- Keeps the inner end of a quadcopter's arm down in its cradle.
- Datum: the arm's axis, measured outward from the aircraft's middle plane.
- The arm is a carbon tube, 9 mm outside, starting at 31.5; the rotor pulls up with 3 N at 103.3.
- The cradle under it has two ribs, at 32.5 and 37.5. Two bosses stand at 35, 6.8 to each side, their tops 0.3 below the axis, for thread-forming screws of 1.7 mm with 3.2 mm heads.
- The next bearing, at 40.7, has slight play. Until that is taken up, this part alone holds the arm: at most 3 N x 71 mm / 2.5 mm = 85 N upward at the screws.
- The tube must not rattle or be crushed.
- Outdoors, -10 to 50 °C; 40,000 a year.

The load is 85 N, or 43 N a screw, on a part that must also stay tight on a hard tube. A saddle moulded in glass-filled nylon does this: stiff, and cheap at 40,000 a year.

It is 6.4 mm long, so it covers both cradle ribs, and 18 mm wide. A 1.4 mm wall arches over the upper half of the tube; beside each screw, just above the ear, the head's recess thins it locally to 0.9 mm. The ears are 2 mm thick and end level with the axis, 0.3 mm above their bosses. The screws therefore squeeze the tube and never bottom on the bosses.

The screw heads sit close to the arch, in round recesses cut down its flanks to the ears, which keeps the clamp narrow. The sides have 1 degree of draft, and the tube's seat opens downward, so the mould needs no slide.

CAD program (CadQuery, mm):

```python
"""Arm clamp. Drawn in its arm's frame. Its ears stay clear of their bosses, so that the screws squeeze the tube."""

import math
import cadquery as cq

DRAFT = 1
CLEAR = 1.9
SPOT = 3.6
SOCKET_END = 41.5  # along the arm
TUBE_D = 9
CLAMP_AT, CLAMP_L, CLAMP_W, CLAMP_WALL, CLAMP_EAR = 35, 6.4, 18, 1.4, 2  # saddle over the arm's root
CLAMP_SCREWS = [(CLAMP_AT, -6.8), (CLAMP_AT, 6.8)]


def lean(height, angle=DRAFT):
    return abs(height) * math.tan(math.radians(angle))


def tapered(w, l, r, x, height, draft):
    """A rounded block centred on x, w by l at its foot and narrowing upward."""
    outline = cq.Sketch().rect(w, l).vertices().fillet(r)
    return cq.Workplane("XY", origin=(x, 0, 0)).placeSketch(outline).extrude(height, taper=draft)


top = TUBE_D / 2 + CLAMP_WALL
spot_r = (SPOT + 0.1) / 2
spot = cq.Solid.makeCone(
    spot_r - lean(top - CLAMP_EAR), spot_r, top - CLAMP_EAR, cq.Vector(0, 0, CLAMP_EAR), cq.Vector(0, 0, 1)
)

ears = cq.Workplane("YZ").rect(CLAMP_W + 2, 2 * CLAMP_EAR).extrude(SOCKET_END)
tube = cq.Workplane("YZ").circle(TUBE_D / 2).extrude(SOCKET_END)
holes = cq.Workplane("XY").pushPoints(CLAMP_SCREWS).circle(CLEAR / 2).extrude(CLAMP_EAR)
spots = cq.Workplane("XY").pushPoints(CLAMP_SCREWS).eachpoint(lambda loc: spot.moved(loc))

clamp = (
    cq.Workplane("YZ")
    .circle(top)
    .extrude(SOCKET_END)
    .union(ears)
    .cut(tube)
    .intersect(tapered(CLAMP_L, CLAMP_W, 2.4, CLAMP_AT, top + 1, DRAFT))
    .cut(holes)
    .cut(spots)
)

result = clamp
```
